- Carries and turns the three scrapers of a cooking stirrer.
- Datum: the lower face of the scrapers' hub, with heights upward. The hub has a 32 mm bore, 47 long, and a 10 x 8 x 40 key; an M8 screw and washer hold it from below.
- Lip seal for a 42 mm shaft at 50 to 57 mm.
- Taper bearings, back to back: bore 35 at 59 to 77, bore 28 at 99 to 115. A lock nut M28 x 1.5, 7 thick, sets them.
- A 10 mm cross pin at 139.3 mm drives it through two rollers that start 13.1 mm from the axis. The key lies 42° from the pin.
- Load: 184 N·m; if one scraper jams, up to 240 N·m with 1,100 N sideways, 562 mm below the datum.
- Food and hot steam below the seal.
- 120 a year.

A jammed scraper decides the material. At the upper end of the key seat, 1,100 N at 606 mm bends the 32 mm shaft with 667 N·m, about 250 MPa. Annealed 304 yields at 190, so the spindle is 420, quenched and tempered, which also resists the steam.

The diameters step so that everything goes on from its own end. The 42 mm collar runs in the seal and is the lower bearing's shoulder. Above it come the 35 and 28 mm seats, the thread, and a 26 mm neck that fits between the rollers. The 28 mm seat begins 2 mm below its bearing, so the nut can set the pair.

Torque passes the neck at the pin's hole: 240 N·m gives about 103 MPa. The hole is reamed to 10.03 mm for a pin that slides in by hand.

It is turned from bar, then ground for both bearings and the seal.

The part in build123d (millimetres):

```python
"""Spindle. The seal runs on its own collar; the cross pin lies along x."""

from math import radians, sin, tan
from build123d import *

EDGE, LEAD = -0.5, -1  # chamfers: a broken edge, a lead-in
PITCH = {3: 0.5, 4: 0.7, 5: 0.8, 6: 1, 8: 1.25, 10: 1.5, 12: 1.75, 16: 2}
BALL_PRESS = 0.01
PIN_SLIP = 0.03  # play of a pin that goes into its reamed hole by hand
END_THREAD = 16  # depth of the M8 threads in shaft ends
GEAR_M = 2
SUN_TEETH = 18
PLANET_TEETH = 31
ORBIT = GEAR_M * (SUN_TEETH + PLANET_TEETH) / 2
PIN_D = 10
SPINDLE_NECK = 26
SPINDLE_LEAN = 11.2
DRIVE_PIN_S = ORBIT / sin(radians(SPINDLE_LEAN))
HUB_S = 113
COLLAR_S = 160
LOWER_S = 172
UPPER_S = 212
LOWER_TAPER, UPPER_TAPER, SPINDLE_SEAL, SPINDLE_NUT = (35, 62, 18), (28, 52, 16), (42, 62, 7), (28, 42, 7)  # 32007 X and 320/28 X back to back; lock nut AN/28, JIS B 1554
SPINDLE_D = 32
SPIDER_KEY = (10, 8, 40)
SPIDER_TURN = -42


def at(origin, z_dir=(0, 0, 1), x_dir=None):
    return Plane(origin=origin, x_dir=x_dir, z_dir=z_dir).location


def route(points, sizes, close=False):
    """A wire through corners; a size above zero rounds its corner, one below chamfers it."""
    points, runs = [Vector(p) for p in points], []
    for k, (p, size) in enumerate(zip(points, sizes)):
        if not size:
            runs.append([p])
            continue
        a, b = (points[k - 1] - p).normalized(), (points[(k + 1) % len(points)] - p).normalized()
        half = radians(a.get_angle(b)) / 2
        runs.append([p - a * size, p - b * size] if size < 0 else
                    [p + a * size / tan(half), p + (a + b).normalized() * size * (1 / sin(half) - 1), p + b * size / tan(half)])
    edges = []
    for run, following in zip(runs, runs[1:] + [runs[0] if close else runs[-1][-1:]]):
        if len(run) > 1:
            edges.append(Edge.make_line(*run) if len(run) == 2 else Edge.make_three_point_arc(*run))
        if (following[0] - run[-1]).length > 1e-6:
            edges.append(Edge.make_line(run[-1], following[0]))
    return Wire(edges)


def outline(corners):
    """A sketch through corners (x, y) or (x, y, size)."""
    face = Face(route([c[:2] for c in corners], [c[2] if len(c) > 2 else 0 for c in corners], close=True))
    return face if face.normal_at().Z > 0 else -face


def section(profile):
    """The half section of a turned piece, from corners (diameter, z) or (diameter, z, size)."""
    return Plane.XZ * outline([(c[0] / 2, *c[1:]) for c in profile])


def oblong(a, b, r=0):
    return outline([(-a / 2, -b / 2, r), (a / 2, -b / 2, r), (a / 2, b / 2, r), (-a / 2, b / 2, r)])


def drilled_depth(d, depth):
    """How deep the tap drill goes under a blind thread."""
    return depth + 3 * PITCH[d]


def blind(d, depth, tapped=False):
    """The room of a blind hole whose mouth is the origin; a tapped one has its drilled run-out."""
    core, deep = (d - PITCH[d], drilled_depth(d, depth)) if tapped else (d, depth)
    step = [(d, -depth), (core, -depth)] if tapped else []
    return Solid.revolve(section([(0, 0), (d, 0), *step, (core, -deep), (0, -deep - 0.3 * core)]), 360, Axis.Z)


def key_seat(key, shaft_d, z):
    """The room for a parallel key on the +x side of a shaft along Z, sunk as deep as DIN 6885 says."""
    width, height, length = key
    floor = Plane((shaft_d / 2 - key_depth(key), 0, z), (0, 0, 1), (1, 0, 0))
    return Solid.extrude(floor * oblong(length, width, width / 2), (height + 5, 0, 0))


def key_depth(key):
    return {6: 3.5, 10: 5, 12: 5, 18: 7}[key[0]]


LOWER_TOP = LOWER_S + LOWER_TAPER[2]
UPPER_TOP = UPPER_S + UPPER_TAPER[2]
HUB_L, SPINDLE_KEY_AT, SPINDLE_TOP = COLLAR_S - HUB_S, 24, round(DRIVE_PIN_S - HUB_S) + 10
LOWER_SEAT, UPPER_SEAT = ((taper[0] + BALL_PRESS, low - HUB_S, high - HUB_S) for taper, low, high in ((LOWER_TAPER, LOWER_S, LOWER_TOP + 1), (UPPER_TAPER, UPPER_S - 2, UPPER_TOP - 2.5)))
NUT_THREAD = (UPPER_TOP - HUB_S, UPPER_TOP - HUB_S + SPINDLE_NUT[2] + 1.5)
NUT_RELIEF = SPINDLE_NUT[0] - 2.4
SPINDLE = [(0, 1), (SPINDLE_D - 0.02, 1, LEAD), (SPINDLE_D - 0.02, HUB_L, 1.3), (SPINDLE_SEAL[0], HUB_L, LEAD), (SPINDLE_SEAL[0], LOWER_SEAT[1]),
           LOWER_SEAT[:2], (*LOWER_SEAT[::2], EDGE), (SPINDLE_D, LOWER_SEAT[2]), (SPINDLE_D, UPPER_SEAT[1], EDGE), UPPER_SEAT[:2], UPPER_SEAT[::2], (NUT_RELIEF, UPPER_SEAT[2]), (NUT_RELIEF, NUT_THREAD[0]),
           (SPINDLE_NUT[0], NUT_THREAD[0]), (SPINDLE_NUT[0], NUT_THREAD[1], LEAD), (SPINDLE_NECK, NUT_THREAD[1]), (SPINDLE_NECK, SPINDLE_TOP, -3), (0, SPINDLE_TOP)]

with BuildPart() as spindle:
    revolve(section(SPINDLE), Axis.Z)
    add([Rot(0, 0, SPIDER_TURN) * key_seat(SPIDER_KEY, SPINDLE_D, SPINDLE_KEY_AT), at((0, 0, 1), (0, 0, -1)) * blind(8, END_THREAD, tapped=True)], mode=Mode.SUBTRACT)
    with Locations(at((0, 0, DRIVE_PIN_S - HUB_S), (1, 0, 0))):
        Hole((PIN_D + PIN_SLIP) / 2)

result = spindle.part
```
